- Job: keep a toothed pulley from sliding off the end of its shaft.
- The shaft is 15 mm in diameter and ends 1 mm inside the pulley's outer face. It has an M6 thread in its end.
- The pulley's bore opens to 16 mm at that face. Its keyway reaches 9.8 mm from the axis.
- A shoulder on the shaft stops the pulley's other face.
- A cover lies 14 mm outside the pulley's face; an M6 cap screw's head takes 6 mm of that.
- The pulley turns at up to 500 rpm; the belt runs straight, so side forces are small.
- 100 a year.

Because the shaft stops 1 mm short, a disc pulled in by the end screw presses on the pulley and not on the shaft. That clamps the pulley against its shoulder.

The disc is 24 mm across. Its 12 mm radius covers the keyway's 9.8 mm, so the key can't creep out either, and it bears on the pulley from 16 mm outward.

At 4 mm thick it bridges the 3 mm between the screw's head and the edge of the bore. With the head it takes 10 of the 14 mm to the cover. The hole is 6.6 mm, plain clearance for M6, since nothing here needs centring.

It is turned from free-cutting steel bar, parted off and faced, with a 0.5 mm chamfer on the outer edge, then blackened.

The part in build123d (millimetres):

```python
"""End disc."""

from collections import namedtuple
from build123d import *

UP = (0, 0, 1)
Thread = namedtuple("Thread", "pitch clear bore sink head key")
METRIC = {
    3: Thread(0.5, 3.4, 6.5, 3.3, 5.5, 2.5),
    4: Thread(0.7, 4.5, 7.5, 4.4, 7, 3),
    5: Thread(0.8, 5.5, 9.5, 5.4, 8.5, 4),
    6: Thread(1, 6.6, 11, 6.4, 10, 5),
    8: Thread(1.25, 9, 15, 8.6, 13, 6),
    10: Thread(1.5, 11, 18, 10.6, 16, 8),
}
LEAD_IN = 0.5  # chamfer of the disc's outer edge
END_DISC_D, END_DISC_T = 24, 4


def face(way, at):
    """The sketch plane square to way, at that coordinate. Its u and v are the two other axes, in the order x, y, z."""
    return Plane.YZ.offset(at) if way[0] else Plane.XZ.offset(-at) if way[1] else Plane.XY.offset(at)


def spots(way, at, pattern=((0, 0),)):
    """Places on a face that looks toward way, each with its z pointing out of the face."""
    return [Plane(face(way, at).from_local_coords(p), z_dir=way).location for p in pattern]


def boss(places, d, length):
    with Locations(*places):
        Cylinder(d / 2, length, align=(Align.CENTER, Align.CENTER, Align.MIN))


def drill(places, d, deep):
    with Locations(*places):
        Cylinder(d / 2, deep, align=(Align.CENTER, Align.CENTER, Align.MAX), mode=Mode.SUBTRACT)


def clear(places, size, through):
    drill(places, METRIC[size].clear, through)


with BuildPart() as disc:
    boss(spots(UP, 0), END_DISC_D, END_DISC_T)
    chamfer(disc.edges().filter_by(GeomType.CIRCLE).sort_by(Axis.Z)[-1], LEAD_IN)
    clear(spots(UP, END_DISC_T), 6, END_DISC_T)

result = disc.part
```
